- Joins a servo motor to the strain wave gear in a robot's shoulder and keeps the gear's grease from the motor.
- Datum: gear axis; z = 0 at the gear's flange face, the motor on the −z side.
- Gear: Ø110 mm, twelve M4 clamp screws on Ø102; locating bore Ø85 in its flange, 2.1 mm deep; O-ring from Ø88 outward.
- Motor: pilot Ø50 × 2.5, four M4 on Ø70, shaft 30 mm long that must bottom at z = 19.
- Gear input hub: Ø25, reaching back to z = −7; a 25 × 35 × 5 seal runs on it.
- Turret seat: Ø110 bore, floor at z = −8, with a Ø90 opening.
- Up to 157 N m passes through the clamp screws' joint.
- 400 a year.

The motor shaft fixes the main size: 30 − 19 = 11 mm from gear to motor. That leaves 1.5 mm between the gear's hub and the motor's pilot.

Motor pilot and seal seat have to run true, or the seal leaks. I turn both in one chucking, from 6061. A Ø84.96 spigot, 1.3 mm high, centres the piece in the gear. The rim is Ø109.7, loose in the turret, so that the gear alone locates there.

Under the clamp screws the rim is 8 mm thick. They must hold 157 / 0.051 = 3,080 N by friction, 257 N each. At a friction of 0.15 that needs 1.7 kN of clamp, modest for an M4 of high grade.

The motor's threads lie inside the O-ring, on the grease side. They are blind, 7.5 mm deep, so no grease escapes along them. The Ø82 boss that holds them passes through the turret's opening.

The part in CadQuery (millimetres):

```python
"""J2 adapter."""

import cadquery as cq

LEAD_IN = 0.5
PLAY = 0.04  # off the diameter of every pilot
PITCH = {4: 0.7}
CLEAR = {4: 4.5}

# Hat-type strain wave unit along z, the flexspline's brim on z = 0
GEAR_OUTER_D = 110
GEAR_OUTER_PCD = 102
GEAR_SCREW = 4
GEAR_SCREWS = 12
RIM_BORE = GEAR_OUTER_PCD - 17
SPIGOT = 1.3

# AC servo
SERVO_PILOT_D = 50
SERVO_PCD = 70

J2_ADAPTER, J2_BOSS = 8, 11  # thick under the gear's screws and under the motor
SEAL_SEAT_D, SEAL_WIDTH = 35, 5


def step_out(r, z, way):
    """The two corners of a chamfer on a shaft of radius r that ends at z; way points along the shaft."""
    return [(r - LEAD_IN, z), (r, z + way * LEAD_IN)][::way]


def step_in(r, z, way):
    """The same at the mouth of a bore."""
    return [(r, z + way * LEAD_IN), (r + LEAD_IN, z)][::way]


rim = GEAR_OUTER_D / 2 - 0.15
pilot = (RIM_BORE - PLAY) / 2
seat = SEAL_SEAT_D / 2

J2_ADAPTER_PROFILE = [
    *step_in(SERVO_PILOT_D / 2, -J2_BOSS, 1),
    *step_out(41, -J2_BOSS, 1),
    (41, -J2_ADAPTER),
    *step_out(rim, -J2_ADAPTER, 1),
    (rim, 0),
    # The corners of a pilot in the flexspline's rim
    (pilot, 0),
    (pilot, SPIGOT - 0.3),
    (pilot - 0.3, SPIGOT),
    # From the gear's side of an adapter to the motor's pilot: a shoulder and the seat of the lip seal
    (seat - 2, SPIGOT),
    (seat - 2, 0),
    (seat, 0),
    *step_in(seat, -SEAL_WIDTH, 1),
    (SERVO_PILOT_D / 2, -SEAL_WIDTH),
]

piece = cq.Workplane("XZ").polyline(J2_ADAPTER_PROFILE).close().revolve(360, (0, 0, 0), (0, 1, 0))

# gear screws, the first half a step from x
gear_screws = (
    cq.Workplane("XY", origin=(0, 0, -J2_ADAPTER - 0.5))
    .polarArray(GEAR_OUTER_PCD / 2, 180 / GEAR_SCREWS, 360, GEAR_SCREWS)
    .circle(CLEAR[GEAR_SCREW] / 2)
    .extrude(J2_ADAPTER + 1)
)

# motor screws: blind, as they lie inside the O-ring
d, depth = 4, 7.5
core = round(d - PITCH[d], 1) / 2
drilled = depth + 2 * PITCH[d]  # Depth of the drill's full diameter
tapped_hole = (
    cq.Workplane("XZ", origin=(0, 0, -J2_BOSS))
    .polyline([
        (0, -0.5),
        (d / 2, -0.5),
        (d / 2, depth),
        (core, depth),
        (core, drilled),
        (0, drilled + 0.6 * core),
    ])
    .close()
    .revolve(360, (0, 0, 0), (0, 1, 0))
    .val()
)
motor_screws = (
    cq.Workplane("XY")
    .polarArray(SERVO_PCD / 2, 45, 360, 4)
    .eachpoint(lambda loc: tapped_hole.moved(loc), True)
)

result = piece.cut(gear_screws).cut(motor_screws)
```
